Please design the cross-piece that joins two legs of a roller conveyor near the floor. Measure from its mid-length and its underside, which is 150 mm above the floor.

The legs are 60 mm square, with inner faces at ±617 mm. At ±562 mm a 60 x 60 mm threaded pad is welded underneath. Its M16 levelling foot can stand up to 38 mm above the pad's top. Flat ties to the next frame bolt on from below with M6 at ±370 and ±430 mm, on the centre line, and nobody can reach the back of those joints.

If the floor is uneven, one foot may push up with 3.3 kN. The floor is dusty and sometimes wet. We need 180 a year. A third of them take no feet or ties, but I want one part for all.

The foot decides the height. It rises 38 mm, so a 40 x 40 mm hollow section with a 2 mm wall just takes it inside. An 18 mm hole in the lower wall at ±562 mm clears the M16 thread.

The foot stands 55 mm inside the leg, so it bends the brace with 3.3 kN x 55 mm = 182 N m. At the foot hole about 2,400 mm³ of section modulus is left, which gives 75 MPa. S235 carries that easily.

The tube is sawn square to 1,234 mm, to fit between the legs for welding. The ties' bolts can't have loose nuts inside a closed tube. Four countersunk 9 mm holes in the underside therefore take M6 rivet nuts, set after powder coating. Every brace gets all the holes, so there is one drilling jig and no way to mix them up.

The model, in FreeCAD:

```python
"""Leg brace, along y from its mid-length. z = 0 is the tube's centre line, 20 above its underside."""

import FreeCAD as App
import Part
from FreeCAD import Vector

UP = Vector(0, 0, 1)
SIDES = (-1, 1)
RIVET_HOLE = {5: 7, 6: 9}
FRAME_Y, FRAME_T = 17, 4
WEB_Y = FRAME_Y + FRAME_T
MODULE_W = 1396
TUBE = 60
LIGHT_WALL = 2
BRACE = 40
BEAM_Y = MODULE_W / 2 - WEB_Y - TUBE / 2
FOOT_THREAD = 16
END_FOOT_Y = BEAM_Y - 85
TRACK_TIE_Y = 400
TIE_BOLTS = (-30, 30)


def holes(d, points, way, depth):
    return [Part.makeCylinder(d / 2, depth, point, way) for point in points]


def nut_seats(points, way, d=5, wall=LIGHT_WALL):
    """Countersunk holes for rivet nuts, drilled along way."""
    r = RIVET_HOLE[d] / 2
    sinks = [Part.makeCone(r + 1, r, 1, point, way) for point in points]
    return holes(2 * r, points, way, wall) + sinks


def rounded_bar(width, height, length, radius):
    """Bar along y, centred on the origin, with its long edges rounded."""
    bar = Part.makeBox(width, length, height, Vector(-width / 2, -length / 2, -height / 2))
    return bar.makeFillet(radius, [e for e in bar.Edges if e.BoundBox.YLength > length / 2])


def hollow(width, height, length, wall):
    """EN 10219 hollow section."""
    outer = rounded_bar(width, height, length, 2 * wall)
    return outer.cut(rounded_bar(width - 2 * wall, height - 2 * wall, length, wall))


brace = hollow(BRACE, BRACE, 2 * (BEAM_Y - TUBE / 2), LIGHT_WALL)
ties = [Vector(0, s * TRACK_TIE_Y + y, -BRACE / 2) for s in SIDES for y in TIE_BOLTS]
feet = [Vector(0, s * END_FOOT_Y, -BRACE / 2) for s in SIDES]
for tool in nut_seats(ties, UP, 6) + holes(FOOT_THREAD + 2, feet, UP, LIGHT_WALL):
    brace = brace.cut(tool)

result = brace.removeSplitter()
Part.show(result)
```
